- Goes under a satellite positioning antenna on a rover's crossbar, to shield it from signals reflected off the ground and the rover's deck.
- The antenna is 60 mm across, with a flat base and two M4 threads 32 mm apart, in line with the bar.
- The crossbar is a 25 mm square tube. Its end lies 50 mm from the antenna's centre, and nothing should stick out beyond it.
- Signals near 1.6 GHz, a wavelength of about 190 mm.
- Outdoors in wind and sand; the antenna weighs 100 g.
- Make four a year.

The part has to conduct and reach well past the antenna. A round disc does that evenly in every direction. I make it 100 mm across, about half a wavelength: it stands out 20 mm all round the antenna and ends level with the crossbar's end, which is the limit.

Two 4.5 mm holes, 32 mm apart, let the M4 screws pass from the bar into the antenna, so the disc is clamped between the two and needs no fixing of its own.

At 1.5 mm thick, 5052 sheet weighs about 32 g. That is stiff enough for a rim overhanging the 25 mm bar by 37.5 mm with nothing on it but wind. It is laser-cut, flat, and left bare, since 5052 stands the weather.

CAD program (build123d, mm):

```python
"""Ground plane."""

from build123d import *

CLEARANCE = {3: 3.4, 4: 4.5, 5: 5.5, 6: 6.6}
THIN = 1.52
POLE_WALL = 2
GROUND_D = 100
Z = Vector(0, 0, 1)
BOTH = (-1, 1)
UP = (Align.CENTER, Align.CENTER, Align.MIN)


def facing(way, *points):
    return [Plane(origin=p, z_dir=way).location for p in points]


def sunk(places, depth):
    return [p * Pos(0, 0, -depth) for p in places]


PUCK_SCREWS = facing(-Z, *[(0, s * 16, -POLE_WALL) for s in BOTH])


def drilled(places, d, depth):
    with Locations(*sunk(places, depth / 2)):
        Hole(d / 2, depth / 2)


def cleared(places, m, depth):
    drilled(places, CLEARANCE[m], depth)


with BuildPart() as part:
    Cylinder(GROUND_D / 2, THIN, align=UP)
    cleared(PUCK_SCREWS, 4, POLE_WALL + THIN)

result = part.part
```
